This part joins a track wheel to one half of a pool cleaner's brush roller, and is the roller's outer journal.

Measure y outward along the roller's axis from the machine's middle. An 8 mm axle runs right through. The brush tube ends at y = 119, 60 mm outside and 56 mm inside, with a 2 mm brush sleeve round it; both have notches for two driving lugs, 6 mm deep. A fixed bushing lies from y = 146, where its bore is 14.6 mm, to y = 170, where it is 14.2 mm. The wheel has a hexagonal hole that tapers from 12.25 mm across its flats at y = 170.5 to 11.9 mm at y = 190.

A foam ring with a 57 mm bore must be carried from y = 122 to 164. Inside it stands the bushing's fixed housing, up to 26 mm in radius, from y = 146 outward.

Worst torque is 4 N m, at about 43 rpm, in sandy water without grease. Quantity: 80,000 a year.

One moulding takes torque from a hexagon, runs in the bushing and drives tube, brush and foam. Acetal suits it: it slides wet without grease and hardly swells.

The journal is nominally 14 mm and tapers with the bushing, with about 0.45 mm of clearance so that sand washes through. The hexagon is 12 mm across its flats at its root and tapers with the wheel's hole. Round the axle hole, which is 8.5 mm wide there, 4 N m shears it with about 16 MPa.

A plug presses lightly into the tube, and a disc 64 mm across covers the ends of tube and sleeve. Two lugs at a 29.4 mm radius take the torque at 4 / (2 x 0.0294) = 68 N each, so the press fit need not.

The foam sits on a thin drum 58.8 mm across with six ribs, stretched over its 57 mm bore so that it cannot creep round. The drum is hollow, with an inner radius of at least 27 mm, and turns round the fixed housing. Six short webs tie it to the journal.

The model, in CadQuery:

```python
"""Roller adapter. Plugs into a roller's tube and runs in the bushing."""

import math
import cadquery as cq

WALL, DRAFT, GAP = 2.5, 1.0, 0.3
AXLE_D = 8
AXLE_END = 190
TRACK_IN = 170.5
JOURNAL_D = 14
HEX_AF = 12
BUSH_IN = 146
TUBE_D = 60
ROLLER_OUT = 119
SLEEVE_T = 2
FINS = 18
CLIMB_OUT = 164
DRUM_R = 29.4
DRUM_RIBS = 6


def tan(degrees):
    return math.tan(math.radians(degrees))


def level(y):
    """A workplane across the axis at y, with x along x and its normal +y."""
    return cq.Workplane(cq.Plane(origin=(0, y, 0), xDir=(1, 0, 0), normal=(0, 1, 0)))


def turned(points):
    """A body of revolution from its half section, given as (radius, length along the axis)."""
    return cq.Workplane("XY").polyline(points).close().revolve(360, (0, 0, 0), (0, 1, 0))


def hexagon(af, y0, y1):
    """A drafted hexagon, af across its flats at y0, with corners on the x axis."""
    return level(y0).polygon(6, af / math.cos(math.radians(30))).extrude(y1 - y0, taper=0.5)


def drive_lugs():
    """Two lugs on the adapter, which key the tube and each half of the brush."""
    r, length = TUBE_D / 2 - 0.6, 7
    grow = length * tan(DRAFT)
    return (
        cq.Workplane("XZ", origin=(0, ROLLER_OUT + 1, 0))
        .polarArray(r, 90 - 180 / FINS, 360, 2)
        .rect(4.4 + 2 * grow, 3.2 + 2 * grow)
        .extrude(length, taper=DRAFT)
    )


def drum_ribs():
    """Ribs along the drum, wider toward the disc by the draft."""
    length = CLIMB_OUT - 4 - (disc - 1)
    grow = length * tan(0.5)
    return (
        level(disc - 1)
        .polarArray(DRUM_R, 0, 360, DRUM_RIBS)
        .rect(2 + 2 * grow, 1.2 + 2 * grow)
        .extrude(length, taper=0.5)
    )


bore, r, plug, disc = AXLE_D / 2 + 0.1, JOURNAL_D / 2, TUBE_D / 2 - 1.96, ROLLER_OUT + WALL

body = turned([
    (0, ROLLER_OUT), (plug - 2, ROLLER_OUT), (plug - 1.9, ROLLER_OUT - 10), (plug - 0.6, ROLLER_OUT - 10),
    (plug - 0.085, ROLLER_OUT - 9.4), (plug, ROLLER_OUT), (TUBE_D / 2 + SLEEVE_T, ROLLER_OUT),
    (TUBE_D / 2 + SLEEVE_T, disc), (r + 1.05, disc), (r + 0.8, BUSH_IN - GAP), (r + 0.1, BUSH_IN - GAP),
    (r - 0.13, TRACK_IN), (0, TRACK_IN),
])
drum = turned([
    (DRUM_R - 2.4, disc - 1), (DRUM_R, disc - 1), (DRUM_R - 0.4, CLIMB_OUT - 1.5),
    (DRUM_R - 1.1, CLIMB_OUT - 0.5), (DRUM_R - 2, CLIMB_OUT - 0.5),
])
webs = (
    level(disc - 1)
    .polarArray((r + DRUM_R - 1) / 2, 0, 360, DRUM_RIBS)
    .rect(DRUM_R - 1 - r, 1.6)
    .extrude(3.8)
)
axle_hole = turned([
    (0, ROLLER_OUT - 1), (bore + (AXLE_END - ROLLER_OUT + 1) * tan(0.5), ROLLER_OUT - 1),
    (bore, AXLE_END), (0, AXLE_END),
])

result = (
    body
    .union(hexagon(HEX_AF, TRACK_IN, AXLE_END - GAP))
    .union(drive_lugs())
    .union(drum)
    .union(drum_ribs())
    .union(webs)
    .cut(axle_hole)
)
```
